- Holds one of four upright guide posts of a lifting deck, and is the deck's lower hard stop.
- Datum: a milled seat on the 8 mm steel base plate, 72 mm across, with a 30 mm pilot bore.
- Post: 30 mm ground bar, h6, upright on the seat's centre.
- A sleeve slides down the post. The 42 mm flange of its bush must land at 98.5 mm above the seat.
- Round that flange, 10 mm screw heads hang 4 mm lower, on a 55 mm circle.
- Loads: 100 N m of bending at the seat, 4 kN downward at the stop, and 4 kN upward on the post, whose top carries the deck's upper hard stop.
- A splash wall stands 40 mm from the post's axis.
- Damp. Needed: 240 a year.

Post, pilot and seat share one axis, which makes this a turned part. I take 6061: it is light, quick to turn, and strong enough here.

The height is set by the stop, 98.5 mm. The screw heads set the boss. They leave a radius of 22.5 mm, so a 42 mm boss passes with 1.5 mm to spare, and its end is just the size of the flange that lands on it. With the 30 mm bore its wall is 6 mm, and 100 N m gives 19 MPa.

The post is pressed 60 mm deep, twice its diameter, into a bore 0.06 under size. A 20 mm hole below lets the air out. The upper stop pulls at the post with 4 kN. At its loosest the fit still has 0.027 of interference, which grips with 17 MPa; at a friction of 0.1 that holds some 9 kN.

A 70 mm flange, 12 mm thick, fills the seat and takes four M6 screws on a 56 mm circle. A 5 mm spigot finds the pilot bore, so the posts' distances come from the milled plate and not from screw play.

The model, in build123d:

```python
"""Post foot."""

import math
from build123d import *

CLEARANCE = 30
OVERRUN = 2
FLOOR_T = 8
FLOOR_TOP = CLEARANCE + FLOOR_T
SKIM = 0.5
RUN = 0.04
LEAD_IN = 0.5
LIFT_Z = FLOOR_TOP - SKIM
BEAM_Z = 140
POST_D = 30
POST_SEAT = 60
FOOT_D, FOOT_T, FOOT_BOSS, FOOT_PCD, FOOT_VENT, FOOT_PILOT = 70, 12, 42, 56, 20, (30, 5)
FOOT_BORE = POST_D - 0.06  # U7 on ground h6 bar: pressed
GUIDE_BUSH = (30, 34, 26, 42)
FOOT_H = BEAM_Z - OVERRUN - (GUIDE_BUSH[1] - POST_D) / 2 - LIFT_Z  # the lower bush's flange lands on it
CLEAR = {3: 3.4, 4: 4.5, 5: 5.5, 6: 6.6, 8: 9, 10: 11}


def ring(pcd, angles, centre=(0, 0)):
    """Points on a bolt circle."""
    return [(centre[0] + pcd / 2 * math.cos(math.radians(a)), centre[1] + pcd / 2 * math.sin(math.radians(a))) for a in angles]


DIAGONALS = (45, 135, 225, 315)


def half_section(points):
    """The outline of a turned piece, (radius, z), to revolve about Z."""
    with BuildSketch(Plane.XZ) as section:
        with BuildLine():
            Polyline(*points, close=True)
        make_face()
    return section.sketch


def rims(part, radius, *heights):
    """The circular edges of that radius about an upright axis at those heights."""
    return [e for e in part.edges().filter_by(GeomType.CIRCLE) if abs(e.radius - radius) < 1e-3 and any(abs(e.arc_center.Z - z) < 1e-3 for z in heights)]


def stepped(start, *steps):
    """A shaft's half section from steps of (diameter, z of its end)."""
    points, z = [(0, start)], start
    for d, end in steps:
        points += [(d / 2, z), (d / 2, end)]
        z = end
    return half_section([*points, (0, z)])


with BuildPart() as foot:
    revolve(stepped(-FOOT_PILOT[1], (FOOT_PILOT[0] - RUN, 0), (FOOT_D, FOOT_T), (FOOT_BOSS, FOOT_H)), Axis.Z)
    with Locations((0, 0, FOOT_H)):
        CounterBoreHole(FOOT_VENT / 2, FOOT_BORE / 2, POST_SEAT)
    for d, z in ((FOOT_BORE, FOOT_H), (FOOT_BOSS, FOOT_H), (FOOT_D, FOOT_T), (FOOT_PILOT[0] - RUN, -FOOT_PILOT[1])):
        chamfer(rims(foot.part, d / 2, z), LEAD_IN)
    with Locations(*ring(FOOT_PCD, DIAGONALS)):
        Hole(CLEAR[6] / 2)

result = foot.part
```
